On the right flank of a robot mower, a small housing holds the sensors that watch for obstacles and the lawn's edge. It carries two sealed ultrasonic transducers, 16 mm across and 12 mm deep, 50 mm apart and flush with its face, and midway between them an optical sensor of 11.8 x 10 mm behind a glass 11.8 mm across and 1 mm thick.

It shows through an opening of 80 x 28 mm with round ends in the body shell, and goes in from inside. Taking the middle of its face as the datum, the shell has two bosses 47 mm to either side and 21 mm behind, with flat undersides 1.5 mm above the centre line, reached by a screwdriver from below. Sun, rain and hose jets reach the face. Yearly need: 20,000.

ASA suits the sun, and one moulding can locate all three sensors. The face is 78 x 26 mm, which leaves about 1 mm all round in the shell's opening, and the housing is 17 mm deep. The face is 2.4 mm thick and the side walls about 2.2 mm.

Each transducer slides from behind into a 16.05 mm bore through the face. A collar with a wall of about 1.4 mm guides it for 9 mm, so it points straight out. The bore has no shoulder, so a fixture sets the transducer flush with the face while the glue that holds it cures. The optical sensor sits in a stepped bore: its glass is glued in from behind against a shoulder, and the sensor, 0.1 mm behind it, backs it up against water jets. A cone standing 5 mm proud surrounds the glass and shields it from knocks.

Two ears, 3 mm thick, reach back under the shell's bosses with 3.9 mm holes for 3.5 mm screws. They stand on edge along the mould's pull; a small slide forms their cross holes.

The ears start 12 mm behind the face, so that each joins the end wall over 5 mm, by a neck of 5.3 x 3 mm measured aslant. A push of 50 N on the face puts 25 N on each neck, 8.6 mm from the screw, and bends it at 25 x 8.6 / (3 x 5.3² / 6) = 15 MPa, while ASA bears about 45. With an overlap of only 1.5 mm the neck would be 2.3 x 3 mm, and the same push would break it at 81 MPa. The mould parts at the housing's rear rim, so the ears taper from there both toward the face and toward their tips.

The part in CadQuery (millimetres):

```python
"""Pod. Built about its face; z points outward."""

import math
import cadquery as cq

DRAFT = 1
SIDES = (-1, 1)

POD_Y = -297
POD_FACE_X = -166
POD_SIZE = (78, 26, 13)
POD_SCREWS = [(-145, POD_Y + side * 47) for side in SIDES]


def lean(height, angle=DRAFT):
    return abs(height) * math.tan(math.radians(angle))


def stack(width, length, radius, *levels):
    """A ruled loft of one outline through levels (height, offset): drafted walls, chamfers and rounded rims."""
    radius = min(radius, width / 2 - 0.1, length / 2 - 0.1)
    sections = []
    for z, grow in levels:
        section = cq.Sketch().rect(width + 2 * grow, length + 2 * grow)
        if radius:
            section = section.vertices().fillet(radius + grow)
        sections.append(section.moved(cq.Location((0, 0, z))))
    return cq.Workplane("XY").placeSketch(*sections).loft(ruled=True)


def drafted(width, length, radius, root, tip, grow=0, angle=DRAFT):
    """An extrusion from root to tip that narrows by the draft."""
    return stack(width, length, radius, (root, grow), (tip, grow - lean(tip - root, angle)))


def post(x, y, root, tip, d, angle=0.6):
    """A boss or core pin, d across at its tip and wider toward its root."""
    up = cq.Vector(0, 0, math.copysign(1, tip - root))
    return cq.Solid.makeCone(d / 2 + lean(tip - root, angle), d / 2, abs(tip - root), cq.Vector(x, y, root), up)


POD_DEPTH, POD_CONE, POD_GLASS_Z, SONAR_X, SONAR_D = 17, 5, 2, 25, 16
POD_EARS = [(POD_Y - y, POD_FACE_X - x) for x, y in POD_SCREWS]

pod = stack(*POD_SIZE, (-POD_DEPTH, 0.3), (-1.5, 0), (-0.4, -0.5), (0, -1.6))
cone = (
    cq.Workplane("XZ")
    .polyline([(0, -1), (11, -1), (7.2, POD_CONE), (0, POD_CONE)])
    .close()
    .revolve(360, (0, 0), (0, 1))
    .faces(">Z")
    .edges()
    .fillet(0.8)
)
pod = pod.union(cone)
pod = pod.cut(drafted(*POD_SIZE, -POD_DEPTH - 1, -2.4, -1.9))

for side in SIDES:
    pod = pod.union(post(side * SONAR_X, 0, -2, -9, SONAR_D + 3))
pod = pod.union(post(0, 0, -2, -9, 15))

# the ears join the end walls over 5, and taper both ways from the rim, where the mould parts
for x, z in POD_EARS:
    low, high = z - 5, 5 - POD_DEPTH
    ear = stack(
        15, 3, 0,
        (low, -lean(low + POD_DEPTH, 0.6)),
        (-POD_DEPTH, 0),
        (high, -lean(high + POD_DEPTH, 0.6)),
    )
    pod = pod.union(ear.translate((math.copysign(POD_SIZE[0] / 2 + 6, x), 0, 0)))

for side in SIDES:
    pod = pod.cut(post(side * SONAR_X, 0, -10, 1, SONAR_D + 0.05))
pod = pod.cut(post(0, 0, -10, POD_GLASS_Z + 1, 11.9))
pod = pod.cut(post(0, 0, POD_CONE + 1, 0, 9.5, 2))
pod = pod.cut(cq.Workplane("XZ").pushPoints(POD_EARS).circle(3.9 / 2).extrude(5, both=True))

result = pod
```
